Two of these carry a forked link on a servo, one on the driven horn and one on a free hub opposite. Make them alike: 20 a year for 10 devices.
- Datum: the servo's axis, x along the link, on the face that touches horn and fork.
- Horn and hub: 16 mm across, a centring spigot 7.5 mm wide and 1.5 mm high, eight M2 threads on a 12 mm circle.
- Fork: flat from x = 22.5 to 39.5 and 12 mm wide, M2 threads at x = 27 and 33.5.
- On the driven side, two 2 mm dowels stand 1.3 mm out of the fork at (25, 3) and (36, −2.7). They set the link's angle.
- The servo stalls at 1.1 N m. The link's far pivot is 94 mm from the axis.
- The outer face is seen and handled.

Horn and fork lie in one plane, so a flat plate joins them. It is cut from 3 mm 6061-T6 sheet, drilled in a jig and painted.

The hub is 17 mm wide, which leaves 1.4 mm outside the 2.2 mm screw holes. All eight holes of the horn are repeated, though four screws are enough. The arm is 12 mm wide like the fork and ends level with it at 39.5 mm.

At stall the far pivot carries 1,100 / 94 = 11.7 N. The free hub takes a share of this force at the axis. At worst it takes all of it, and the dowels then pass on the servo's whole 1,100 N mm. They are 12.4 mm apart, so each takes up to 1,100 / 12.4 = 89 N, and the screws only clamp. Their holes are reamed to 2.05 mm, a slip fit. They are blind, about 2.3 mm deep with the drill point, and leave the outer face closed. Both arms have them, so there is one part.

The part in OpenSCAD (millimetres):

```openscad
// Hub arm.

$fn = 96;

LEAD_IN = 0.3;
M2_CLEAR = 2.4;
DOWEL_OUT = 1.3;
// they are pressed into the fork and slip into the arm
DOWEL_SLIP_D = 2.05;
DOWEL_PILOT = 1.8;
DOWEL_RUN_OUT = 0.5;
HORN_PCD = 12;
HORN_HOLES = 8;
SPIGOT_D = 7.5;
HORN_CLEAR = 2.2;
PLATE_T = 3;
ARM_HUB_D = 17;
ARM_W = 12;
ARM_SCREWS = [27, 33.5];
ARM_DOWELS = [[25, 3], [36, -2.7]];  // on the hub arm's inner face
eps = 0.01;

// A through bore, down from z = 0.
module bore(d, depth) {
    translate([0, 0, -depth - eps])
        cylinder(d = d, h = depth + 2 * eps);
}

// A through bore with a lead-in at both mouths.
module seat(d, depth) {
    r = d / 2;
    mouth = r + LEAD_IN + eps;
    rotate_extrude()
        polygon([
            [0, eps], [mouth, eps], [r, -LEAD_IN],
            [r, -depth + LEAD_IN], [mouth, -depth - eps], [0, -depth - eps]
        ]);
}

module horn_holes() {
    translate([0, 0, PLATE_T]) {
        seat(SPIGOT_D, PLATE_T);
        for (i = [0 : HORN_HOLES - 1])
            rotate([0, 0, i * 360 / HORN_HOLES])
                translate([HORN_PCD / 2, 0, 0])
                    bore(HORN_CLEAR, PLATE_T);
    }
}

// Reamed past the dowel's end; it ends in the pilot drill's point.
module dowel_hole(d, depth) {
    end = depth + DOWEL_RUN_OUT;
    rotate_extrude()
        polygon([
            [0, eps], [d / 2, eps], [d / 2, -end],
            [DOWEL_PILOT / 2, -end], [0, -end - 0.3 * DOWEL_PILOT]
        ]);
}

module arm() {
    difference() {
        linear_extrude(PLATE_T) {
            circle(d = ARM_HUB_D);
            hull() {
                circle(d = ARM_W);
                translate([ARM_SCREWS[1], 0]) circle(d = ARM_W);
            }
        }
        horn_holes();
        for (x = ARM_SCREWS)
            translate([x, 0, PLATE_T])
                bore(M2_CLEAR, PLATE_T);
        for (p = ARM_DOWELS)
            translate(p)
                rotate([180, 0, 0])
                    dowel_hole(DOWEL_SLIP_D, DOWEL_OUT);
    }
}

arm();
```
